Design the mount for the motor that rolls a robot's forearm. It sits inside a housing between two flat walls 89 mm apart. The datum is the roll axis at the reducer's input face; y runs toward the housing's open back, and depths run down from that face.

- Motor: 40 mm flange facing up at depth 26.5, centred at y = 31.1. Pilot 30 × 2.5, four M3 threads on a 45 circle. Its 16 mm pulley hub starts 5.5 above the flange.
- Housing screws: M3 through each wall at depth 45, y = 13 and 47. They reach 7 mm inside the wall, into loose tapped bars 8 wide.
- Two cable tie mounts, held by M3 screws, hang at x = ±29, y = 20, level with the motor flange.

The belt needs ±1 mm of adjustment along y, locked from outside. Allow 100 N of belt pull. The motor weighs 0.43 kg. Room in y is 0 to 53. Fifty a year.

The motor must hang between two walls and still slide to tension its belt, so the bracket is a bridge: a 4 mm web with two 3 mm legs. It is milled in one piece from aluminium 6061-T6. The space under the web is open at both ends, so a flat cutter clears it from below.

At 88.88 mm wide it has 0.12 mm of play between the walls. The web lies 1.5 mm under the pulley's hub, and its 30 mm bore locates the motor.

Each leg has two slots with 2 mm of travel, which gives the ±1 mm. A 3 mm leg leaves the screws about 4 mm of thread in the bars. Even at 1,000 N a screw, friction holds 1,000 × 0.15 = 150 N at each. The belt pulls 34.5 mm above the screws, so it also tips the bracket: each screw takes 100 / 4 = 25 N along y and 100 × 34.5 / (2 × 34) = 51 N up or down, together 57 N. That holds 2.6 times over.

Two M3 threads through the web take the tie mounts.

CAD program (FreeCAD, mm):

```python
"""Fore root bracket. Z runs up the roll axis, and the reducer's input face is at Z = 122."""

import math
import FreeCAD as App
import Part
from FreeCAD import Vector

WALL = 3
SLIP = 0.12
LEAD = 0.5  # lead-in chamfer
CLEAR = {2: 2.4, 2.5: 2.9, 3: 3.4, 4: 4.5, 5: 5.5, 8: 9, 12: 12.5, 16: 16.5}
GEAR14 = {"teeth": 32, "belt": (6, 10.5)}
BELT_PITCH = 3
FRAME40 = {"pilot": (30, 2.5), "circle": 45, "screw": 3, "teeth": 22, "belt": (6, 16)}
MOUNT_T, SLIDE = 4, 1  # motor plates, and their travel each way for belt tension


def pitch_radius(teeth):
    return teeth * BELT_PITCH / math.tau


def drive(gear, frame, belt):
    """A reducer, its motor and a stock belt, whose length sets the distance between the two."""
    a, b = pitch_radius(gear["teeth"]), pitch_radius(frame["teeth"])
    free = belt - math.pi * (a + b)
    centres = round((free + math.sqrt(free**2 - 8 * (a - b) ** 2)) / 4, 2)
    return {"frame": frame, "centres": centres, "drop": gear["belt"][1] + frame["belt"][1]}


J5 = drive(GEAR14, FRAME40, 144)
FORE_ROOT = {"waist": 47.5, "seat": 122, "sides": (77, 13, 47), "drive": J5}
LEG, LEG_EDGE = 3, 4.5  # of the brackets
TIE = {"web": (29, 7)}


def circle_of(d, count, first=0, centre=(0, 0)):
    turns = [math.radians(first + 360 * k / count) for k in range(count)]
    return [(centre[0] + d / 2 * math.cos(t), centre[1] + d / 2 * math.sin(t)) for t in turns]


def motor_bolts(frame, centre=(0, 0)):
    return circle_of(frame["circle"], 4, 45, centre)


def web_mounts(root):
    x, y = TIE["web"]
    return [(k * x, root["sides"][1] + y) for k in (1, -1)]


def bore(points, z, d, depth):
    return [Part.makeCylinder(d / 2, depth, Vector(x, y, z)) for x, y in points]


def leg_slots(root, half):
    """In Y and Z: the bracket slides on the side screws to tension the belt."""
    z, *ys = root["sides"]
    r = CLEAR[3] / 2
    slots = []
    for y in ys:
        a, b = Vector(-half, y - SLIDE, z - r), Vector(-half, y + SLIDE, z - r)
        c, d = Vector(-half, y + SLIDE, z + r), Vector(-half, y - SLIDE, z + r)
        wire = Part.Wire([
            Part.LineSegment(a, b).toShape(),
            Part.Arc(b, Vector(-half, y + SLIDE + r, z), c).toShape(),
            Part.LineSegment(c, d).toShape(),
            Part.Arc(d, Vector(-half, y - SLIDE - r, z), a).toShape(),
        ])
        slots.append(Part.Face(wire).extrude(Vector(2 * half, 0, 0)))
    return slots


root = FORE_ROOT
frame, centre = root["drive"]["frame"], (0, root["drive"]["centres"])

# Half width, and heights of foot, web and top
half, (z, near, far) = root["waist"] - WALL - SLIP / 2, root["sides"]
low = z - LEG_EDGE
web = root["seat"] - root["drive"]["drop"]
high = web + MOUNT_T

inner = half - LEG
profile = [(-half, low), (-inner, low), (-inner, web), (inner, web),
           (inner, low), (half, low), (half, high), (-half, high), (-half, low)]
outline = Part.makePolygon([Vector(x, near - LEG_EDGE, h) for x, h in profile])
part = Part.Face(outline).extrude(Vector(0, far - near + 2 * LEG_EDGE, 0))

pilot = frame["pilot"][0]
cuts = bore([centre], web, pilot, MOUNT_T)
cuts.append(Part.makeCone(pilot / 2 + LEAD, pilot / 2, LEAD, Vector(*centre, web)))
cuts += bore(motor_bolts(frame, centre), web, CLEAR[frame["screw"]], MOUNT_T)
cuts += bore(web_mounts(root), web, 3, MOUNT_T)
cuts += leg_slots(root, half)
for cut in cuts:
    part = part.cut(cut)

result = part
Part.show(result)
```
